Four leaning posts carry a diving sphere and its ballast. Between each post's bolted flange and the lifting frame above stands a short upright member, which is the part wanted here.

- Datum: the flange's top face. The lifting frame's plate lies 406 mm above it, parallel.
- The flange is 160 mm square, with M12 bolts at 58 mm each way from the middle. For a socket on their heads, stay within 100 mm diameter.
- Load, doubled for waves: 48 kN of pull along the axis. The post below leans by 13°, which adds 11 kN sideways at the flange; assume this part takes it alone.
- It works in sea water and mustn't hold a sealed air space. The flange has a 24 mm hole in its middle.
- Annual need: four.

The side force decides the size. Held by the lifting frame, the part is a cantilever with 11.2 kN × 0.406 m = 4.5 kN m at its top. The force can come from any side, so a round tube suits it.

A 60.3 × 5 mm tube would see about 410 MPa from bending and 55 MPa from the pull, together about 465 MPa, above the 355 MPa of the steel. A 76.1 × 6 mm tube in S355 sees 212 MPa from bending and 36 MPa from the pull, together about 250 MPa. It also stays well inside the 100 mm that the sockets leave.

Both ends are sawn square at 406 mm and welded to the plates. The bore stays open to the flange's hole, so water gets in and pressure can't build up on the wall.

The model, in FreeCAD:

```python
"""Post head."""

import FreeCAD as App
import Part
from FreeCAD import Vector

POST_D = 76.1
POST_WALL = 6
FLANGE_Z = 2785
FLANGE_T = 12
TOP_Z = 3215
HEAD_PLATE_T = 12

HEAD_L = TOP_Z - HEAD_PLATE_T - FLANGE_Z - FLANGE_T
d = POST_D
wall = POST_WALL
length = HEAD_L

tube = Part.makeCylinder(d / 2, length).cut(Part.makeCylinder(d / 2 - wall, length))

result = tube
Part.show(result)
```
